Three of these hold the top ring of a getter pump's cartridge at 63.8 mm above its lower frame. Both plates are 2 mm thick and have countersunk holes for vented M2 × 6 screws at 42 mm radius, 120° apart; each screw reaches 4.3 mm past its plate. Curved shields on either side leave a free radius of 3.8 mm round each axis, and the top ring's land extends only 2.5 mm inward from it. When the pump lies on its side, the ring steadies the getter stacks and pushes the three sideways with about 3 N in all. Conditions are ultra-high vacuum and a 450 °C bake. The yearly need is 600.

Taken as a cantilever, each rod sees 1 N at 63.8 mm, or 64 N mm. A 3 mm rod with an M2 hole in its end has a section modulus of 2.1 mm³, so the stress is about 30 MPa, low for 316L. A thicker rod would gain nothing and take space from the gas, so I stay at 3 mm, which leaves 0.5 mm of wall outside the thread.

The rod is turned from bar and faced to 63.8 mm, since its length sets the distance between the plates. Each end is drilled 7 mm deep and tapped. The screws enter 4.3 mm, so they clamp the plate before they meet the thread's run-out. A through bore would be a long, slender drilling job for no benefit; the vented screws let the blind holes empty.

The model, in CadQuery:

```python
"""Tie rod."""

import cadquery as cq

SCREWS = {2: (0.4, 2.4, 3.8, 4.6, 1.9), 2.5: (0.45, 2.9, 4.7, 5.6, 2.8), 3: (0.5, 3.4, 5.5, 6.4, 3.1)}
ROD_M = 2
TIE_D, TIE_L = 3, 63.8
TAP_DEPTH, TIE_DRILL_DEPTH = 6, 7  # full thread to 4.6, for screws that enter 4.3


def tapped_ends(body, thread, drill_depth):
    """A tapped hole in each end of the rod."""
    for end in (">Z", "<Z"):
        body = body.faces(end).workplane().hole(thread, TAP_DEPTH)
        body = body.faces(end).workplane().hole(thread - SCREWS[thread][0], drill_depth)
    return body


rod = cq.Workplane("XY").circle(TIE_D / 2).extrude(TIE_L)
result = tapped_ends(rod, ROD_M, TIE_DRILL_DEPTH)
```
